When a pool robot is lifted out, the water in its body must run out through the floor; when its pump runs, the same openings must stay shut. Each drain is a ring of six 14 mm holes on a 38 mm circle round a 5 mm centre hole, in a plate 2.9 mm thick. The flap lies under the plate in a round recess 69.6 mm across and 1.6 mm deep, and may not stand out below the robot's floor. Pump suction closes it, and up to 0.2 m of water opens it. It is fitted by hand from below, without tools or loose parts, and lives in chlorinated water. Yearly need: 80,000.

A soft disc with its own stem is valve, hinge and fastener in one. It is pressed in EPDM, which stands pool water, and its barb strips out of the mould.

The holes reach a radius of 26, so a 68 mm disc laps the plate by 8 mm all round them and still has 0.8 mm of play in the recess. It is 1.5 thick at the middle, just under the recess's depth, and thins to 0.8 at the rim so that a small head of water bends it open.

The stem is 4.9 across and 2.9 long, matched to the hole and plate. Behind the plate a 6.4 barb holds it. A tapered end, 3.4 long, leads the barb through the 5 mm hole.

CAD program (FreeCAD, mm):

```python
"""Drain flap."""

import FreeCAD as App
import Part
from FreeCAD import Vector

DRAIN_D = 68

# A profile of (radius, place), revolved about the axis.
profile = [
    (0, -1.5),
    (DRAIN_D / 2 - 3, -1.3),
    (DRAIN_D / 2, -0.8),
    (DRAIN_D / 2, 0),
    (2.45, 0),
    (2.45, 2.9),
    (3.2, 2.9),
    (3.2, 3.6),
    (1.5, 7),
    (0, 7),
]
points = [Vector(r, 0, at) for r, at in profile]
face = Part.Face(Part.makePolygon(points + points[:1]))
flap = face.revolve(Vector(0, 0, 0), Vector(0, 0, 1), 360)

result = flap
Part.show(result)
```
